To balance a motor's rotor, putty is added at both ends. This ring holds it, one at each end of the magnet cores.
- Fits over a 16.03 shaft seat and is glued to the core's flat end, 29 across
- In front, a 19 mm shaft collar lies against its other face, with 1.5 between collar and core
- Magnet ends begin at radius 14.55 and reach 17.4, and the ring may touch them; it must not draw off their flux
- The finished rotor slides through a 36 mm bore
- Putty must be possible all round, and must stay in at 4,500 rpm
- Both ends use the same ring; 100,000 a year

The ring reaches over the ends of the magnets, where steel would short part of their flux. Brass doesn't. It is a flat part, so one press stroke cuts outline, bore and holes together from 1.5 mm strip, the thickness of the gap in front.

The bore is 16.1 mm and slips over the shaft. The outside is 32 mm, which stays inside the magnets' crowns, so the ring can't catch in the bore as the rotor goes in.

Ten holes of 2.5 mm on a 24 mm circle take the putty. No direction is then more than 18° from a hole. They lie wholly over the core's end face, which closes them into cups, and they clear the front collar by 1.25 mm. The wall outside each hole, 2.75 mm, holds the putty against the spin.

The part in CadQuery (millimetres):

```python
"""Balance ring."""

import cadquery as cq

POLES = 10
BALANCE_D, BALANCE_BORE, BALANCE_T, BALANCE_HOLE_D, BALANCE_PCD = 32, 16.1, 1.5, 2.5, 24

result = (
    cq.Workplane("XY")
    .circle(BALANCE_D / 2)
    .circle(BALANCE_BORE / 2)
    .extrude(BALANCE_T)
    .faces(">Z")
    .workplane(origin=(0, 0, BALANCE_T))
    .polarArray(BALANCE_PCD / 2, 0, 360, POLES)  # they take the balancing putty
    .hole(BALANCE_HOLE_D)
)
```
